Each end of a cargo deck has a drop gate between two posts; design the post. It stands on a 40 mm wide frame tube, and its datum is the middle of its foot. An M12 pivot bolt crosses the vehicle 25 mm up and 4 mm toward the gate's outer side. A turn latch swings on an M12 bolt that runs lengthwise 120 mm up, in a steel sleeve 19.9 mm in diameter and 40 mm long; the latch's 3.5 mm detent ball must click in at two places on the outer face, 13 mm to either side and 133 mm up. A 25 mm square side rail meets the post's side from 155 to 180 mm up, 35° off square and with its middle 4.7 mm toward the deck. A plastic plug closes the post's top. A shifting load pushes outward with 1 kN a post, 177 mm up. Outdoor use, 600 a year.

The post must be stiff, give two bolts a long bearing and offer flat faces to latch and rail. Box tube of 40 x 40 x 2 mm in S235 does all three: it matches the frame tube's width and the sleeve's length. At the foot, 1,000 x 177 / 3,540 mm³ = 50 MPa.

It is sawn to 182 mm, so the rail's end lies 2 mm below its top. Cut at 35°, that end is 25 / cos 35° = 30.5 mm wide and reaches 3 mm past the flat of the side; there the weld fills a gap of up to 2.4 mm over the tube's rounded corner. The pivot hole is 12.25 mm through both side walls, near the middle of the section, where bending hardly strains it. A 20 mm hole through the front and back walls takes the latch's sleeve, which is welded in and keeps the bolt from crushing the tube. Its beads are ground flush, as the latch turns on the outer face.

Two 2.6 mm holes in the outer wall catch the 3.5 mm ball, which sinks in part way and lifts out when the latch is turned. All holes are drilled after sawing.

Water gets in at the pivot bolt and the detent holes. With a closed foot it would stand 19 mm deep on the frame tube, up to the pivot hole, and rust the foot from inside; a 5 mm hole 6 mm up would still hold back 3.5 mm. So both side walls have a half-round notch in the middle of their lower edge, 10 mm wide and 5 mm high, and the foot's weld stops on either side of it. Two posts are clamped foot to foot and drilled through the joint. The notches take 2 x 2 x 10³ / 12 = 333 mm⁴ from the foot's 70,800, or 0.5%, so the stress there stays at 50 MPa.

The part in CadQuery (millimetres):

```python
"""Gate post."""

import cadquery as cq

SIDES = (1, -1)  # left, right
DECK_Z, WALL, TUBE_R = 575, 2, 3
FRAME_Y = 682
GATE_POST = 40
GATE_POST_H = 182
GATE_Y = 686
PIVOT_Z = 600
LATCH_Z = 695
BOLT_HOLE = 12.25
SLEEVE_HOLE = 20
DETENT_AT = 13
DETENT_HOLE = 2.6
DRAIN_NOTCH = 10  # half-round, at the foot of both side walls; kept free of weld


def circles(d, places=((0, 0),), plane="XY"):
    return cq.Workplane(plane).pushPoints(places).circle(d / 2)


def rounded_bar(width, height, length, radius):
    return (
        cq.Workplane("XY")
        .rect(width, height)
        .extrude(length)
        .edges("|Z")
        .fillet(radius)
    )


def box_section(width, height, length):
    bore = rounded_bar(width - 2 * WALL, height - 2 * WALL, length, TUBE_R - WALL)
    return rounded_bar(width, height, length, TUBE_R).cut(bore)


DETENT_HOLES = [(side * DETENT_AT, LATCH_Z - DECK_Z + DETENT_AT) for side in SIDES]  # shut and open

post = (
    box_section(GATE_POST, GATE_POST, GATE_POST_H)
    .cut(circles(BOLT_HOLE, [(GATE_Y - FRAME_Y, PIVOT_Z - DECK_Z)], "YZ").extrude(GATE_POST, both=True))
    .cut(circles(SLEEVE_HOLE, [(0, LATCH_Z - DECK_Z)], "XZ").extrude(GATE_POST, both=True))
    .cut(circles(DETENT_HOLE, DETENT_HOLES, "XZ").extrude(-GATE_POST))
    .cut(circles(DRAIN_NOTCH, plane="YZ").extrude(GATE_POST, both=True))
)

result = post
```
